- Seats one side of a welded sheet steel cabinet on its stand, and takes the two bolts that join them.
- It lies between the cabinet's side panel and an upright sheet 82 mm further in, and is welded to both. That space is 545 mm long.
- Under it runs a 40 mm square tube. Its centreline is 18.5 mm in from the side panel's inner face.
- Two M6 screws come up through the tube, 400 mm apart, into weld nuts on top of the plate. The front one is 62 mm from the front end of that space. The nuts are to DIN 929, each with a round pilot of 8 mm that sits in the plate's hole.
- If the cabinet is lifted, the 25 kg stand hangs on four such screws.

This is a flat closing strip with two bolt points, so it is laser cut from the same 1.5 mm sheet as its neighbours and needs no fold. Equal thickness also makes the edge welds easy.

It fills the 82 mm width, so it can be welded along both long edges and closes the hollow foot of the cabinet. At 520 mm it is a little shorter than the space, and reaches 60 mm past each bolt.

The two holes lie 22.5 mm off the plate's centreline, over the middle of the tube. They are 8 mm H11, to take the 8 mm pilots of the weld nuts. A 7.5 mm hole would clear the M6 screws, but it is 0.5 mm too small for the pilots, and the nuts couldn't sit down on the plate to be welded. A lifted stand pulls with 25 x 9.81 / 4 = 61 N at each nut, which thin sheet held along both sides carries easily. The plate is coated with the cabinet, with the threads masked.

CAD program (CadQuery, mm):

```python
"""Sole plate. Origin in the middle of its underside; +X points to the cabinet's side panel, +Z up to the weld nuts."""

import cadquery as cq

WIDTH = 1460
DEPTH = 620
SHEET = 1.5  # casing sheet
NUT_HOLE = 8  # H11, for the pilot of an M6 weld nut, DIN 929
TUBE = 40
LEG_X = (WIDTH - TUBE) / 2
BOLT_Y = (110, 510)
POST_W = 85
INNER = WIDTH / 2 - POST_W
LINING = POST_W - SHEET  # from the inner face to the side panel

SOLE_X = INNER + POST_W / 2
w = LINING - SHEET
h = BOLT_Y[1] - BOLT_Y[0] + 120
t = SHEET
bores = [(LEG_X - SOLE_X, y - DEPTH / 2) for y in BOLT_Y]
d = NUT_HOLE

result = (
    cq.Workplane("XY")
    .box(w, h, t, centered=(True, True, False))
    .faces(">Z")
    .workplane(origin=(0, 0, t))
    .pushPoints(bores)
    .hole(d)
)
```
